A robotic mower's body floats on four sprung posts, and this is the top end of each: 80,000 a year, outdoors. It ends in a 12 mm ball that snaps into a rubber socket and swivels there by 21 degrees; the socket's mouth is 10.2 mm wide. Below the ball's centre, a coil spring of 2.2 mm wire on an 11.6 mm mean diameter, with a pitch of 2.8, ends at 16.1 mm and must be gripped over its last two turns. A rubber boot's cuff, with a 15.2 mm bore and a lip over its top, sits 13 to 15 mm below the centre. Expect 15 N sideways at the ball in a bump, and 100 N of pull when someone lifts the mower by its shell.

The spring has to be held without extra parts, so the lower end is a moulded thread that it screws onto. The groove follows the wire and is 0.06 mm tight on its root, so the coils grip.

Above it a 16 mm flange stretches the boot's cuff by 0.8 and gives its lip an edge to catch. A 6.8 mm neck then leads to the ball and leaves room to swivel in the socket's mouth. A core hole runs up from the thread into the ball and keeps the walls thin enough to mould. The neck still has 24 mm², so 100 N gives about 4 N/mm², and the side load bends it at about 6.

PA6-GF30 is moulded upright, with one pair of jaws for the thread and one for the neck. The gate sits on a small flat on top of the ball, where its scar cannot rub the rubber.

The model, in build123d:

```python
"""Post head: z runs up from the deck that the post stands on, and the ball's centre lies at z = 50."""

import math
from build123d import *

BALL_Z = 50
COIL_WIRE, COIL_R, COIL_PITCH, COIL_TURNS, COIL_Z, THREAD_R = 2.2, 5.8, 2.8, 8.5, 10.1, 5.42  # a post's bending spring; two turns at each end screw onto a moulded thread
SPIGOT_Z, HEAD_FLANGE = (16, 28), (8, 35, 37)  # the tips of the two threads; radius, foot and top of the head's flange
BALL_R, BALL_FLAT = 6, 5  # the gate's scar lies on a flat that far over the ball's middle, clear of the socket
CUT = Mode.SUBTRACT


def turned(*points):
    """A solid about z from its half section (radius, z)."""
    return Solid.revolve(Face(Wire.make_polygon([(r, 0, z) for r, z in points])), 360, Axis.Z)


def pin(d, z0, z1, draft=0):
    """Diameter d at z1; it grows toward z0 by the draft."""
    return turned((0, z0), (d / 2 + abs(z1 - z0) * math.tan(math.radians(draft)), z0), (d / 2, z1), (0, z1))


def block(x0, x1, y0, y1, z0, z1):
    return Solid.make_box(x1 - x0, y1 - y0, z1 - z0, Plane((x0, y0, z0)))


def wire_turns(turns, radius=COIL_R):
    """Turns of the bending spring's wire, right-handed, from z = 0."""
    helix = Edge.make_helix(COIL_PITCH, turns * COIL_PITCH, radius)
    return Solid.sweep(Face(Wire.make_circle(COIL_WIRE / 2, Plane(helix @ 0, z_dir=helix % 0))), Wire([helix]), is_frenet=True)


def spring_thread(place):
    """The groove that the spring screws into, 0.06 tight on its root, and a flat at each side where the mould parts."""
    root = COIL_R - COIL_WIRE / 2 - 0.1
    return [*(place * Pos(0, 0, k * COIL_PITCH) * wire_turns(1, COIL_R + 0.03) for k in range(3)), *(place * block(-6, 6, y, y + 2, -COIL_WIRE / 2, 7) for y in (root, -root - 2))]


tip, (r, foot, top) = SPIGOT_Z[1], HEAD_FLANGE
with BuildPart() as head:
    add(turned((0, tip), (4.2, tip), (THREAD_R, tip + 1), (THREAD_R, foot), (0, foot)))
    for cut in spring_thread(Pos(0, 0, COIL_Z + COIL_TURNS * COIL_PITCH) * Rot(0, 0, 360 * COIL_TURNS) * Rot(180, 0, 0)):
        add(cut, mode=CUT)
    add(turned((0, foot), (r, foot), (r, top), (4.2, top), (3.4, top + 2), (3.4, BALL_Z), (0, BALL_Z)))
    with Locations((0, 0, BALL_Z)):
        Sphere(BALL_R)
    add([pin(3.6, tip, BALL_Z + BALL_FLAT - 2.5, 0.8), pin(2 * BALL_R, BALL_Z + BALL_FLAT, BALL_Z + 2 * BALL_R)], mode=CUT)

result = head.part
```
